One phase of a 400 V board, 577 A in all, is shared out by this conductor to six outgoing breakers. Positions are along its length from the middle of the room, whose side walls stand 640 mm away on each side.

- Feed: a bar 40 mm wide from behind at −85 mm, with one M12 bolt.
- Insulating supports: M8 bolts at −515, 0 and 515 mm.
- Breaker bars, in front: M8 screws at −415, −235, −55, 125, 305 and 485 mm.
- Fuse base: M6 screws at 168 and 192 mm. Capacitor cable: M10 at 340 mm.

The back can't be reached once the board stands. The next phase lies 100 mm above, and a short circuit pushes them apart with 1.35 N/mm. The yearly need is 300.

A straight run with many taps is a straight flat bar: copper 40 × 10 mm, sawn to 1070 mm and drilled.

The section gives 577 / 400 = 1.4 A/mm², and 2.2 at the 13.5 mm feed hole, where the least copper is left. The 40 mm width also makes a square lap with the feed.

Standing on edge, the bar meets the short-circuit force with its full width. Between supports 515 mm apart, the moment is 1.35 × 515² / 8 = 45 N m, or 17 MPa at the middle support, hole included.

All outgoing screws go into threads in the bar: six M8, two M6 and one M10. The 10 mm thickness gives them enough length in soft copper, and nobody has to hold a nut behind the board. Supports and feed are fitted first, so they get plain holes of 9 and 13.5 mm. The ends lie 20 mm past the outer supports.

The part in FreeCAD (millimetres):

```python
"""Busbar L3."""

import FreeCAD as App
import Part
from FreeCAD import Vector

BACK = Vector(0, 1, 0)


def row(count, pitch, middle=0):
    return [middle + (i - (count - 1) / 2) * pitch for i in range(count)]


def about(size, middle=0):
    return middle - size / 2, middle + size / 2


CLEAR = {4: 4.5, 5: 5.5, 6: 6.6, 8: 9, 10: 11, 12: 13.5, 20: 21}
LV_OPENING = (620, 1815)
LV_MID = sum(LV_OPENING) / 2
POLE_PITCH, MAIN_X = 95, LV_MID - 180
POLE_X = row(3, POLE_PITCH, MAIN_X)
BAR_W = 40
BAR_T = 10
BUS_L = 1070
SUPPORT_X = row(3, 515)
BANK_LUG_X = 340
TAP_OFF_X = 180
TAP_OFF_PITCH = 24
TAP_OFFS = about(TAP_OFF_PITCH, TAP_OFF_X)
FEEDER_X = row(6, 180, LV_MID)
MCCB_POLES = row(3, 35)


def drill(shape, points, way, d, depth):
    return shape.cut([Part.makeCylinder(d / 2, depth, p, way) for p in points])


def long_bar(feed_x, pole):
    bar = Part.makeBox(BUS_L, BAR_T, BAR_W, Vector(-BUS_L / 2, 0, -BAR_W / 2))
    bar = drill(bar, [Vector(feed_x - LV_MID, 0, 0)], BACK, CLEAR[12], BAR_T)
    bar = drill(bar, [Vector(x, 0, 0) for x in SUPPORT_X], BACK, CLEAR[8], BAR_T)
    bar = drill(bar, [Vector(x + pole - LV_MID, 0, 0) for x in FEEDER_X], BACK, 8, BAR_T)
    return drill(bar, [Vector(x, 0, 0) for x in TAP_OFFS], BACK, 6, BAR_T)


phase = 2

part = long_bar(POLE_X[phase], MCCB_POLES[phase])
part = drill(part, [Vector(BANK_LUG_X, 0, 0)], BACK, 10, BAR_T)

result = part
Part.show(result)
```
